- Upper half of a robot's wrist, between forearm and rolling hand; 200 a year. The lower half closes it at z = 0, the plane of both axes.
- Datum: wrist pitch axis at x = 0; the hand rolls about x.
- Forearm nose between the cheeks: 45 mm wide, radius 20, turning ±90°.
- A steel lever on each side, inner face y = ±23, 4 mm thick, 12 wide with an 18 mm round hub on the pitch axis, x −16 to 27, drives the wrist: 15 N m at peak over both.
- The arm's two cables, 3.6 and 1.8 mm thick, leave the hollow wrist shaft on the pitch axis at y = −27 and run forward inside that cheek.
- The hand's servo stands upright: x 22 to 51, y ±12.4, z −9.8 to 35.2. Its front face has M2.5 threads at z 30, y ±9.5. It reacts 4.9 N m at peak.
- Hand bearings: 24 mm outside, 5 wide, starting at x 51.8 and 63.5. With 3 kg in the hand the rear one pushes up with about 280 N.
- The hand's thin leads coil between the bearings and leave sideways at z = 0.
- The hand's body begins at x 65.5. A 30.2 mm bore about the roll axis, as far as x 69, leaves room in it for the front bearing's housing.

Most of the servo stands above the parting, so this is the deep half: 36.6 mm high, with 1.2 mm of roof over the servo's pocket. Behind the servo the top slopes down along the cheeks to a rounded rear end.

It is sintered in PA12, and the seats are milled afterwards. Bearing seats and lever pockets close 0.04 mm tight, so neither rattles. The rear bearing's 280 N goes into a 29 mm boss with a rib up to the roof.

Two M2.5 screws through a 2 mm wall hold the servo's upper end; 5 mm holes from the front let the driver reach them. The pocket round the case takes the rest of the torque.

The six joining screws come from below, so here they need only pilot holes and short spigots that locate the other half. Between the bearings the bore is 22 mm, to hold the coiled leads.

The model, in CadQuery:

```python
"""Wrist top."""

import cadquery as cq

GAP = 0.2
FOREARM_W = 45
FOREARM_H = 40
WRIST_W, WRIST_L, WRIST_Z = 67, 63, (-16, 36.6)
SWING_GAP, CHEEK_GAP = 0.8, 0.5
SERVO_L, SERVO_W, SERVO_H, SERVO_NOSE = 45, 24.8, 29, 9.8  # bus servo
SERVO_HOLES = [(x, y) for x in (-10, -30) for y in (-9.5, 9.5)]
BEARINGS = {"6802": (15, 24, 5)}  # bore, outside, width
SHAFT_BORE = 7.5
LEVER_X, LEVER_W, LEVER_HUB, LEVER_T = (-16, 27), 12, 18, 4
LEVER_POCKET_X, LEVER_POCKET_T = (LEVER_X[0] - GAP, LEVER_X[1] + GAP), LEVER_T + 0.3
HAND_SERVO_X = 51
HAND_SEATS = (51.8, 63.5)
HUB_D = 29
SPIRAL_D = (11, 22)
SPIRAL_X = (57.2, 63.1)
PLAIN = (2.9, 13, 4.5, 0)
LOADED = (2.9, 13, 4, 0.5)
FINE = (2.2, 9.5, 3.5, 0)
WRIST_SCREWS = [(x, s * y, kind) for x, y, kind in ((36, 18, PLAIN), (57.8, 22.5, LOADED), (-10, 30.2, FINE)) for s in (-1, 1)]
CLEARANCE = {2.5: 2.9}


def span(half):
    return -half, half


def block(x, y, z):
    """A box between pairs of coordinates."""
    size = [abs(b - a) for a, b in (x, y, z)]
    return cq.Workplane("XY").box(*size, centered=False).translate((min(x), min(y), min(z)))


def rod_x(x, d, length):
    """A cylinder along the hand's axis, from x."""
    return cq.Workplane("YZ", origin=(x, 0, 0)).circle(d / 2).extrude(length)


WRIST_CHEEK = FOREARM_W / 2 + CHEEK_GAP
PINCH = -0.04
END_ROOM = 0.15


def bearing_seat(x, size, lips=(2, 2), fit=PINCH):
    """A seat from x along the hand's axis, with shoulders that clear the inner ring."""
    _, outside, width = BEARINGS[size]
    seat = rod_x(x - END_ROOM, outside + fit, width + 2 * END_ROOM)
    return seat.union(rod_x(x - lips[0], outside - 2.5, width + sum(lips)))


def head_pocket(kind):
    d, *_, washer = kind
    return 7.4 if washer else 2 * d + 0.2


def lever_pockets(body, cheek, outer):
    """A pocket in each cheek, milled to pinch the lever's flats; on -y the cables leave the shaft and run forward."""
    for s in (-1, 1):
        body = body.cut(block(LEVER_POCKET_X, (s * cheek, s * (cheek + LEVER_POCKET_T)), span((LEVER_W + PINCH) / 2)))
        body = body.cut(
            cq.Workplane("XZ", origin=(0, s * cheek, 0)).circle(LEVER_HUB / 2 + GAP).extrude(-s * LEVER_POCKET_T)
        )
    body = body.cut(block((-SHAFT_BORE / 2, 12), (-outer + 1.4, -cheek - LEVER_T), span(SHAFT_BORE / 2)))
    return body.cut(block((0, 34), (-outer + 1.4, -outer + 5.4), span(SHAFT_BORE / 2)))


def wrist_fork():
    w, (low, high), back, r = WRIST_W / 2, WRIST_Z, FOREARM_H / 2 + SWING_GAP, 22
    rear = HAND_SEATS[0] - END_ROOM
    wrist = (
        cq.Workplane("XZ")
        .polyline([(-r, low), (WRIST_L, low), (WRIST_L, high), (back, high), (-r, high - 14)])
        .close()
        .extrude(w, both=True)
        .edges("|Y and <X")
        .fillet(r)
        .edges(">Y or <Y or >X")
        .fillet(2)
    )
    wrist = wrist.cut(block((-r - 1, back), span(WRIST_CHEEK), (low, high)))
    wrist = wrist.cut(block((back + 1.6, WRIST_L - 2), span(w - 2), (low + 2, high - 2)))
    for x0, x1 in ((back + 1, back + 5), (HAND_SERVO_X - 9, HAND_SERVO_X - 6)):
        wrist = wrist.union(block((x0, x1), span(SERVO_W / 2 + 2.5), (low + 1, high - 1)))
    for s in (-1, 1):
        wrist = wrist.union(
            block((back + 1, LEVER_X[1] + 2), (s * (WRIST_CHEEK - 1), s * (w - 1)), (low + 1, high - 1))
        )  # round the levers' tips
    wrist = wrist.union(block((HAND_SERVO_X - 1, HAND_SERVO_X + 2), span(SERVO_W / 2 + 2.5), (26, high - 1)))

    servo_screws = cq.Workplane("YZ", origin=(HAND_SERVO_X + 2, 0, 0)).pushPoints([(y, -x) for x, y in SERVO_HOLES[2:]])
    wrist = wrist.cut(servo_screws.circle(CLEARANCE[2.5] / 2).extrude(-3))
    wrist = wrist.cut(servo_screws.circle(5 / 2).extrude(WRIST_L))  # the screw's way in, which the hand hides

    wrist = wrist.union(rod_x(rear, HUB_D, HAND_SEATS[1] + 5 - rear))
    for y, top in ((WRIST_SCREWS[3][1], HUB_D / 2), (1, high - 1)):  # a web to the screws beside the seats, and a rib to the roof
        wrist = wrist.union(block((rear, WRIST_L - 1), span(y), (low + 1, top)))
    for x, y, kind in WRIST_SCREWS:
        if x > back:
            post = cq.Workplane("XY", origin=(x, y, low + 1)).circle(head_pocket(kind) / 2 + 1.1).extrude(high - low - 2)
            wrist = wrist.union(post)

    wrist = wrist.cut(
        block(
            (HAND_SERVO_X - SERVO_H - GAP, HAND_SERVO_X),
            span(SERVO_W / 2 + GAP),
            (-SERVO_NOSE - GAP, SERVO_L - SERVO_NOSE + GAP),
        )
    )
    for x in HAND_SEATS:
        wrist = wrist.cut(bearing_seat(x, "6802"))
    wrist = wrist.cut(rod_x(rear, SPIRAL_D[1], HAND_SEATS[1] - rear))
    # the spiral's way out, in the parting, where silicone holds its end
    wrist = wrist.cut(
        cq.Workplane("YZ", origin=(SPIRAL_X[0] + 0.8, 0, 0))
        .polyline([(-7, -8.4), (-7, 2.5), (-17, 2.5), (-17, -2.5)])
        .close()
        .extrude(WRIST_L - SPIRAL_X[0] - 2.3)
    )
    wrist = wrist.cut(block((rear, SPIRAL_X[0] + 1), (-17, -13.5), span(2.5)))
    return lever_pockets(wrist, WRIST_CHEEK, w)


half = wrist_fork().intersect(block((-50, 100), span(50), (0, 50)))

for x, y, kind in WRIST_SCREWS:
    d, length, seat, washer = kind
    spigot, pilot, reach = d + 1.4, round(0.8 * d, 1), length - seat - washer - 1
    half = half.union(cq.Workplane("XY", origin=(x, y, -1.5)).circle(spigot / 2).extrude(2))
    half = half.cut(
        cq.Workplane("XZ", origin=(x, y, 0))
        .polyline([(0, -reach), (pilot / 2, -reach), (pilot / 2, reach), (0.2, reach + 2.2), (0, reach + 2.2)])
        .close()
        .revolve(360, (0, 0, 0), (0, 1, 0))
    )

result = half
```
